When a syringe pump withdraws, this part pulls the plunger's disc back with the sliding block, against up to 159 N; discs are up to 50 mm across and 1 to 5 mm thick, and 400 parts are needed a year. The block is 25 mm long, its top is 45 mm above the deck, and an M4 stud with a knob stands in the middle of that top; beyond y = ±25 the top's front edge has a rebate, 2.5 mm back and 2.5 mm down, which leaves room for a bend; the largest disc is centred 51.6 mm above the deck and drops in from above, in front of the block's face. The part travels over a lead screw of 7.94 mm at y = 0 and 6 mm rods at y = ±29, all 12 mm above the deck, and must pass a 20 mm collar on the front rod (y = -29); it is fitted from above and gets wet.

One bent plate can do this: a tab under the knob and a leg hanging in front of the disc. A slot in the tab lets the gap to the block be set from 1 to 5 mm.

The disc needs a window 50.5 mm wide, which runs 8 mm back into the tab and leaves two necks of 5.75 mm. With 2.28 mm sheet, 159 N about 14 mm below the tab gives 159 x 14 / 10 mm³, or 220 MPa. Soft 304 would take a set there, so I use 420, cut and bent soft and then hardened.

Below the window, a V with 40 degree sides lets the plunger's stem through and catches the disc's lower edge. The leg ends 1 mm above the deck. Three ways open at the bottom so that it drops over the drive: 22 mm for the collar, 10 mm for the screw and 7.5 mm for the rear rod. The leg widens to 86 mm low down, to leave metal outside the collar's way.

The model, in FreeCAD:

```python
"""Plunger retainer. The origin is the outer corner of the bend. The plunger's disc drops through the window, behind the V."""

from math import radians, tan
import FreeCAD as App
import Part
from FreeCAD import Vector

CLEAR_M4 = 4.5
AXIS_H = 12
ROD_Y = (-29, 29)
VEE_H = 24.5
PUSHER_L = 25
PUSHER_H = 44
PUSHER_LIFT = 1
COLLAR_D = 20
DRIVE_HOLES = [(ROD_Y[0], 7.5), (0, 10), (ROD_Y[1], 7.5)]
RETAINER_T, RETAINER_BEND_R, RETAINER_W, RETAINER_SHOULDER, RETAINER_TAB_L, RETAINER_TAB_W = 2.28, 3.42, 86, 24, 27, 62
RETAINER_WINDOW, RETAINER_WINDOW_L, RETAINER_SILL, RETAINER_R, RETAINER_GAPS = 50.5, 8, 39.5, 2, (1, 5)  # least and widest gap
RETAINER_WAYS = [(ROD_Y[0], COLLAR_D + 2), *DRIVE_HOLES[1:]]  # the collar passes through and meets the pusher itself
RETAINER_CATCH, RETAINER_SLOPE = 1.2, 40  # its V is higher and steeper than the one the syringe lies in, whose apex is VEE_H above the deck: stems pass and discs are caught


def vee(apex, slope, reach):
    """The corners of a V that opens upward from its apex."""
    rise = apex + reach * tan(radians(slope))
    return (0, apex), (reach, rise), (-reach, rise)


def angle_section(x, y, t):
    """Sheet bent square: the outer corner is the origin, and the legs reach to x and to y."""
    tx, ty = t * x / abs(x), t * y / abs(y)
    return [(0, 0), (x, 0), (x, ty), (tx, ty), (tx, y), (0, y)]


def prism(corners, depth):
    """Polygon extruded along the vector depth."""
    return Part.Face(Part.makePolygon([*corners, corners[0]])).extrude(depth)


def slot(a, b, width, depth):
    """Slot with round ends centred on a and b, extruded along the vector depth."""
    along = (b - a).normalize() * (width / 2)
    across = along.cross(depth).normalize() * (width / 2)
    outline = [
        Part.LineSegment(a + across, b + across),
        Part.Arc(b + across, b + along, b - across),
        Part.LineSegment(b - across, a - across),
        Part.Arc(a - across, a - along, a + across),
    ]
    return Part.Face(Part.Wire([c.toShape() for c in outline])).extrude(depth)


def fillet(shape, radius, *middles):
    """Round the straight edges that have these midpoints."""
    edges = [e for e in shape.Edges if any(e.CenterOfMass.distanceToPoint(Vector(*m)) < 0.1 for m in middles)]
    return shape.makeFillet(radius, edges)


low, bend = PUSHER_H + RETAINER_T, RETAINER_BEND_R + RETAINER_T
deck, knob_x = -low - PUSHER_LIFT, -(RETAINER_T + PUSHER_L / 2)

section = angle_section(-RETAINER_TAB_L, -low, RETAINER_T)
retainer = prism([Vector(x, -RETAINER_TAB_W / 2, z) for x, z in section], Vector(0, RETAINER_TAB_W, 0))
retainer = fillet(retainer, bend, (0, 0, 0))
retainer = fillet(retainer, RETAINER_BEND_R, (-RETAINER_T, 0, -RETAINER_T))
retainer = fillet(retainer, 6, *[(-RETAINER_TAB_L, s * RETAINER_TAB_W / 2, -RETAINER_T / 2) for s in (-1, 1)])

edge = [(RETAINER_W / 2, -low), (RETAINER_W / 2, deck + RETAINER_SHOULDER), (RETAINER_TAB_W / 2, -bend - 1)]
outline = [*edge, *[(-y, z) for y, z in edge[::-1]]]
plate = prism([Vector(0, y, z) for y, z in outline], Vector(-RETAINER_T, 0, 0))
plate = fillet(plate, 10, *[(-RETAINER_T / 2, s * RETAINER_W / 2, deck + RETAINER_SHOULDER) for s in (-1, 1)])
retainer = retainer.fuse(plate).removeSplitter()

sill = deck + RETAINER_SILL
window = Part.makeBox(
    RETAINER_WINDOW_L, RETAINER_WINDOW, PUSHER_H, Vector(-RETAINER_WINDOW_L, -RETAINER_WINDOW / 2, sill)
)
window = fillet(window, RETAINER_R, *[(-RETAINER_WINDOW_L / 2, s * RETAINER_WINDOW / 2, sill) for s in (-1, 1)])

apex = deck + VEE_H + RETAINER_CATCH
notch = prism([Vector(0, y, z) for y, z in vee(apex, RETAINER_SLOPE, 20)], Vector(-RETAINER_WINDOW_L, 0, 0))
notch = fillet(notch, 1, (-RETAINER_WINDOW_L / 2, 0, apex))
retainer = retainer.cut(window).cut(notch)

for y, width in RETAINER_WAYS:
    way = slot(Vector(0, y, deck), Vector(0, y, deck + AXIS_H), width, Vector(-RETAINER_WINDOW_L, 0, 0))
    retainer = retainer.cut(way)

retainer = fillet(
    retainer, RETAINER_R, *[(-RETAINER_WINDOW_L, s * RETAINER_WINDOW / 2, -RETAINER_T / 2) for s in (-1, 1)]
)

knob_slot = slot(
    Vector(knob_x - RETAINER_GAPS[1], 0, 0),
    Vector(knob_x - RETAINER_GAPS[0], 0, 0),
    CLEAR_M4,
    Vector(0, 0, -RETAINER_T),
)

result = retainer.cut(knob_slot)
Part.show(result)
```
